Under every rotor of a six-rotor drone sits a carrier that holds the motor above and its speed controller below, and that comes out downward with both for repair. From the rotor's axis, with x outward, the motor's foot has four M3 threads on a 25 mm circle, the arm offers two flat cheeks above with M3 threads at x = -58 and -43, y = ±12, ending at x = -39, three leads come down between them, and the 24 mm wide controller has two M3 ears 34 mm apart across the arm and needs a flat, cool face. The way out is an 88 mm round mouth with a slot 36 mm wide reaching to x = -69; lift is up to 88 N, spray gets in, and 600 a year are made.

Motor and controller share one flat plate, which also carries off the controller's heat, so it is aluminium: 4 mm 6061-T6, laser-cut, drilled in a jig and anodised black.

A 43 mm disc lies under the motor's foot, and a tongue 33 mm wide runs back 64 mm under the cheeks. Both pass the mouth, the tongue with 1.5 mm at each side. A slot 12 mm wide, open at the tongue's end, lets the leads down between the screws.

Lift bends the tongue most near the cheeks' ends, with 88 N x 39 mm = 3.4 N m. At the section through the outer screw holes 14.2 mm of width remain, and the stress stays under 3,400 N mm / 38 mm³ = 90 MPa against a yield of 240. The motor's screws are countersunk from below, because the controller lies flat over them. Its own two holes are tapped M3.

CAD program (CadQuery, mm):

```python
"""Motor plate."""

import cadquery as cq

WHEELBASE = 1200
JOINT_R = 232  # centre to the arm joints
CLEAR = {2.5: 2.9, 3: 3.4, 4: 4.5}  # clearance holes
POD_X = WHEELBASE / 2 - JOINT_R
SEAT_HOLES = [(x, y) for x in (310, 325) for y in (-12, 12)]
MOTOR_BOLT_R = 12.5  # four M3 in the motor's foot
MOTOR_PLATE_D, MOTOR_PLATE_T, MOTOR_PLATE_HOLE_D = 43, 4, 11
TONGUE, TONGUE_SLOT = (64, 33), (27, 12)  # the leads come down through its slot
ESC_PITCH = 34
SUNK_D = 6.7  # ISO 10642 M3 head

tongue = cq.Workplane("XY", origin=(-TONGUE[0], 0, 0)).box(
    *TONGUE, MOTOR_PLATE_T, centered=(False, True, False)
)

plate = (
    cq.Workplane("XY")
    .circle(MOTOR_PLATE_D / 2)
    .extrude(MOTOR_PLATE_T)
    .union(tongue)
    .edges("|Z")
    .filter(lambda e: e.Center().x < 0)
    .fillet(4)
    .faces(">Z")
    .workplane(origin=(0, 0, 0))
    .moveTo(-TONGUE[0], 0)
    .slot2D(2 * TONGUE_SLOT[0], TONGUE_SLOT[1])
    .cutThruAll()
    .faces(">Z")
    .workplane(origin=(0, 0, 0))
    .hole(MOTOR_PLATE_HOLE_D)
    .faces(">Z")
    .workplane(origin=(0, 0, 0))
    .pushPoints([(x - POD_X, y) for x, y in SEAT_HOLES])
    .hole(CLEAR[3])
    .faces(">Z")
    .workplane(origin=(0, 0, 0))
    .polarArray(ESC_PITCH / 2, 90, 360, 2)
    .hole(3)  # M3
    .faces("<Z")
    .workplane(origin=(0, 0, 0))
    .polarArray(MOTOR_BOLT_R, 45, 360, 4)
    .cskHole(CLEAR[3], SUNK_D, 90)
)

result = plate
```
